- Steadies the far end of a robot joint's output tube, next to the magnetic sensors that read its angle.
- Inside: a steel journal, 15.2 diameter, at up to 25 rpm, in either direction.
- Outside: an aluminium carrier with a seat of 17.2 H7.
- Length: 2 mm, between the sensor board and a heat pad; it may not stand out at either end.
- Load: only the tube's own sway and the rubbing of cables. The joint's main bearing carries the arm.
- Carrier temperature up to 80 °C. No relubrication.
- Yearly quantity: 3000.

At 25 rpm the journal rubs at only π x 0.0152 x 25 / 60 = 0.02 m/s, under almost no load. A plain bush does, where a ball bearing wouldn't fit the 1 mm between journal and seat. At so light a load phosphor bronze can run on steel without relubrication, and turning holds the fits.

The outside is 17.26 h7, so the press is 0.024 to 0.06. Aluminium grows more than bronze, but over 60 degrees that costs only 0.006, and the bush stays tight at 80 °C.

The bore is turned to 15.28 H7, because pressing in closes it. Even if it closes by the full 0.06, the journal keeps 0.02 of play. Chamfers of 0.3 at one end lead the bush into its seat and the journal into the bush.

CAD program (build123d, mm):

```python
"""Tube bush S."""

from functools import cache
from types import SimpleNamespace as Sizes
from build123d import *

EDGE = 0.3
BEARING = {"6703": Sizes(bore=17, od=23, width=4, ring=2.2, flange=(24.5, 0.8)), "6705": Sizes(bore=25, od=32, width=4, ring=2.2, flange=(34, 1)),
           "6707": Sizes(bore=35, od=44, width=5, ring=2.2), "6805": Sizes(bore=25, od=37, width=7, ring=3.2, flange=(40, 1.5)),
           "6807": Sizes(bore=35, od=47, width=7, ring=3.2, flange=(50, 1.5))}
CLASS = {
    "S": Sizes(bore=12, tube=14, nose=16.5, flats=15.9, bearing="6703", washer=(0.2, 1.6, 2.4, 11), seal=3, seal_od=23, od=40, pcd=36, screw=1.6, stack_screw=14,
               brake=7, disc=30.5, coil=(23.4, 29), spring=(2.6, 0.3), rim=32, hub=15.2, magnets=(24.4, 26.2, 30.2), tracks=(9.4, 11.5, 14), pairs=15, spanner=1.5, board=42,
               plug=(14, 2.6), pad_y=17, pad_x=(2.4, 4.4, 5.9), wire=(1, 0.6), socket=(8, 4.4), socket_r=16, amps=5, peak=2.5),
    "M": Sizes(bore=19, tube=21, nose=24, flats=23.3, bearing="6705", washer=(0.3, 2, 2.6, 20), seal=4, seal_od=32, od=56, pcd=51, screw=2, stack_screw=16,
               brake=8.5, disc=43, coil=(33, 41.5), spring=(2.6, 0.45), rim=46, hub=22.5, magnets=(34.5, 39, 43), tracks=(13.3, 16.2, 20.5), pairs=21, spanner=2, board=57,
               plug=(19.6, 3.6), pad_y=23.8, pad_x=(3.6, 6.4, 8.2), wire=(1.8, 0.8), socket=(13, 5.5), socket_r=22.5, amps=20, peak=18.5),
    "L": Sizes(bore=28, tube=30, nose=34, flats=33, bearing="6707", washer=(0.4, 2.8, 2.7, 27), seal=4, seal_od=45, od=77, pcd=70, screw=2.5, stack_screw=16,
               brake=9.5, disc=62, coil=(45, 57), spring=(3.2, 0.55), rim=64, hub=32, magnets=(47, 55, 61), tracks=(18.5, 22.2, 29), pairs=29, spanner=3, board=77,
               plug=(24.4, 4.2), pad_y=34, pad_x=(5, 8.6, 10.6), wire=(2.2, 0.8), socket=(15, 6), socket_r=31, amps=30, peak=27)}
WEB = 3.2
FLOOR = 5.7
PAD = 7.7
BUSH_WALL = 1
BUSH_PLAY = 0.08
BUSH_PRESS = 0.06
PLUG_PLAY = 0.4
for c in CLASS.values():
    front = BEARING[c.bearing]
    c.journal, c.seat, c.width = front.bore, front.od, front.width
    c.shaft_bore, c.hole, c.bush = c.tube + 0.5, c.hub + 0.5, c.hub + 2 * BUSH_WALL
    c.notch = (c.plug[0] + PLUG_PLAY, c.pad_y - (c.plug[1] + PLUG_PLAY) / 2)  # width and floor
    c.middle = round((c.hole + c.rim) / 4, 1)  # radius of the header and of the encoder board's screws
    c.stack_seat = c.stack_screw - c.brake - (WEB - 0.1)


def contour(corners):
    """(radius, z) of a turned outline from its corners (diameter, z) or (diameter, z, chamfer)."""
    plain, points = [Vector(p[0] / 2, p[1]) for p in corners], []
    for k, corner in enumerate(corners):
        beside = (plain[k - 1], plain[(k + 1) % len(plain)])
        points += [plain[k] + (p - plain[k]).normalized() * corner[2] for p in beside] if len(corner) > 2 else [plain[k]]
    return [(p.X, p.Y) for p in points]


def section(corners):
    with BuildSketch(Plane.XZ) as sketch:
        with BuildLine():
            Polyline(contour(corners), close=True)
        make_face()
    return sketch.sketch


def bush_corners(cls):
    c = CLASS[cls]
    bore, od = c.hub + BUSH_PLAY, c.bush + BUSH_PRESS
    return [(bore, 0, EDGE), (od, 0, EDGE), (od, PAD - FLOOR), (bore, PAD - FLOOR)]


@cache
def make_tube_bush(cls):
    """The rear bearing of the output tube, beside the encoder board."""
    with BuildPart() as bush:
        revolve(section(bush_corners(cls)), Axis.Z)
    return bush.part


result = make_tube_bush('S')
```
